Two video antennas stick out behind a quadcopter and are the first thing to hit in a backward tumble. One piece must hold both. Datum: craft centre at floor height, y to the rear, z up, in mm.

- Two posts stand at (±17, 87.5) between plates at z 9 and 37. They are 6 thick at the ends and 4.8 between.
- The lower plate ends at y 92 and the upper one at y 93. Behind the lower one, two soft clips fill x ±11 to ±19 from y 92.5 to 104, up to z 15.
- Both antenna axes start at (0, 88, 21). One rises at 49.5°, the other dips 6°.
- Each antenna has a cap 10 across, from 39 to 56 along its axis, and a 4.4 stem ahead of it. Its cable ends in an elbow plug, which must pass through: a body 3.6 square, with a pin that stands out 3 square to the cable.
- A battery plug fills x ±8 back to y 93.1. Its flange reaches x ±12.7.
- Quick to fit and replace; 1,500 a year.

The antennas survive if their holder folds, so I mould it in TPU. The mould has side slides, and loose cores for the antenna sockets that are drawn out afterwards.

Two sleeves slide over the posts. Their bores narrow from 5.8 to 5.5 mm and grip the 6 mm ends. The sleeves are open at the front over their middle. They are 28.4 mm tall in a 28 mm space, so the plates squeeze them and no screws are needed. Their inner faces stay outside the plug's flange.

A wall about 3 mm thick joins the sleeves. It starts at y 93.4, just behind the battery plug. Two six-sided stalks grow from it along the antenna axes, with a web between them.

Each stalk has a slot at least 4 mm wide and 7.5 mm tall that lets the elbow plug through. It ends in a socket 9.6 mm across at its floor and 9.9 mm at its mouth, which grips the 10 mm cap.

CAD program (CadQuery, mm):

```python
"""Antenna holder. In the frame's coordinates."""

import math
import cadquery as cq

SIDES = (-1, 1)
FOOT_H = 9
PLATE_T = 2
CAGE_H = 28
ARM_Z = FOOT_H
DECK_Z = ARM_Z + CAGE_H
DECK_TOP = DECK_Z + PLATE_T
TAIL_POST = (17, 87.5)
DRAFT = 1.5
RIB_SQUEEZE = 0.2
HOLDER_FOOT, HOLDER_TOP = ARM_Z - RIB_SQUEEZE, DECK_Z + RIB_SQUEEZE
SLEEVE_SIDE = [(83, HOLDER_FOOT), (92, HOLDER_FOOT), (92, 24), (96.5, 27), (96.5, HOLDER_TOP), (83, HOLDER_TOP), (83, 29), (88.3, 26.5), (88.3, 14), (87, 13), (83, 13)]
SLEEVE_PLAN = [(13.05, 83), (19, 83), (21.3, 85.3), (21.3, 89.5), (16.5, 96.5), (12.9, 96.5)]
SLEEVE_BORE, SLEEVE_WAIST, STALK_R, HOLDER_WALL = 5.8, 5.5, 3, (93.4, 96.5)  # the wall's front and back
WALL_EDGE = [(0, 20.5), (8, 21), (14, 25.5), (14, HOLDER_TOP - 0.1), (0, HOLDER_TOP + 0.1)]
STALK_ROOT, STALK_ANGLES = (88, 21), (49.5, -6)
STALK = [(1, 8.8, 14), (33, 8.8, 12.8), (38, 13.6, 16.4), (48, 13.6, 16.4), (52, 13, 15.4), (54.5, 12.2, 14.2)]  # along, across flats, across corners
STALK_WEB = [(93.4, 21), (106, 21), (101, 29), (101, 33), (93.4, 33)]
ANTENNA_D = 10
ANTENNA_FROM = 39
ANTENNA_TO = 56
SCOOP_D = 9.5
SCOOP_AT = 55
PLUG_WAY = [(-2, 4, 7.5), (ANTENNA_FROM, 4.8, 8.3)]  # along, wide and tall: a slot in each stalk that passes the elbow plug
ANTENNA_GRIP = (0.4, 0.1)  # what the socket is narrower than the antenna's cap, at its floor and at its mouth


def across_x(half):
    """The corners of one half, and back along their mirror image in x."""
    return [*half, *[(-c[0], *c[1:]) for c in reversed(half) if c[0]]]


def pair(x, y):
    return [(side * x, y) for side in SIDES]


def stalk_plane(angle, along=0):
    """Square to an antenna's axis, so far along it."""
    axis = cq.Vector(0, math.cos(math.radians(angle)), math.sin(math.radians(angle)))
    return cq.Plane(cq.Vector(0, *STALK_ROOT) + axis * along, (1, 0, 0), axis)


def stalk(angle):
    """A rounded hexagon that swells towards the antenna."""
    sections = []
    for along, wide, tall in STALK:
        corners = across_x([(0, -tall / 2), (wide / 2, -tall / 4), (wide / 2, tall / 4), (0, tall / 2)])
        hexagon = cq.Wire.makePolygon([cq.Vector(x, y, 0) for x, y in corners], close=True)
        hexagon = hexagon.fillet2D(STALK_R, hexagon.Vertices())
        sections.append(hexagon.moved(stalk_plane(angle, along).location))
    return cq.Workplane(obj=cq.Solid.makeLoft(sections, True))


def antenna_room(angle):
    """The slot in a stalk, and the socket that the antenna's cap is pushed into."""
    slots = [cq.Workplane(stalk_plane(angle, along)).slot2D(tall, wide, 90).val() for along, wide, tall in PLUG_WAY]
    floor = stalk_plane(angle, ANTENNA_FROM)
    socket = cq.Solid.makeCone(*[(ANTENNA_D - grip) / 2 for grip in ANTENNA_GRIP], ANTENNA_TO - ANTENNA_FROM, floor.origin, floor.zDir)
    return cq.Workplane(obj=cq.Solid.makeLoft(slots, True)).union(cq.Workplane(obj=socket))


def post_room():
    """A sleeve's bore, narrowest at the standoff's waist."""
    return (
        cq.Workplane("XZ")
        .polyline([(0, HOLDER_FOOT), (SLEEVE_BORE / 2, HOLDER_FOOT), (SLEEVE_WAIST / 2, (ARM_Z + DECK_Z) / 2), (SLEEVE_BORE / 2, HOLDER_TOP), (0, HOLDER_TOP)])
        .close()
        .revolve(360, (0, 0, 0), (0, 1, 0))
    )


front, back = HOLDER_WALL
inner, outer, wall_end = SLEEVE_PLAN[-1][0], SLEEVE_PLAN[2][0], WALL_EDGE[2][0]

sleeve = (
    cq.Workplane("YZ", origin=(inner, 0, 0))
    .polyline(SLEEVE_SIDE)
    .close()
    .extrude(outer - inner, taper=DRAFT / 2)
    .intersect(cq.Workplane("XY").polyline(SLEEVE_PLAN).close().extrude(DECK_TOP))
)

wall_plan = across_x([(wall_end, front), (wall_end, back - 0.1), (0, back + 0.1)])
holder = (
    cq.Workplane("XZ", origin=(0, front, 0))
    .polyline(across_x(WALL_EDGE))
    .close()
    .extrude(front - back - 1)
    .intersect(cq.Workplane("XY").polyline(wall_plan).close().extrude(DECK_TOP))
)
for angle in STALK_ANGLES:
    holder = holder.union(stalk(angle))

web = cq.Workplane("YZ").polyline(STALK_WEB).close().extrude(STALK[0][1] / 2 - 1, taper=DRAFT)
holder = holder.union(web.mirror("YZ", union=True))

holder = holder.cut(cq.Workplane("XY", origin=(0, front - CAGE_H, DECK_Z)).box(4 * outer, 2 * CAGE_H, 4 * CAGE_H))
holder = holder.union(sleeve).union(sleeve.mirror("YZ"))

for x, y in pair(*TAIL_POST):
    holder = holder.cut(post_room().translate((x, y, 0)))
for angle in STALK_ANGLES:
    scoop = cq.Workplane("YZ", origin=stalk_plane(angle, SCOOP_AT).origin).circle(SCOOP_D / 2).extrude(outer, both=True)
    holder = holder.cut(antenna_room(angle)).cut(scoop)

result = holder
```
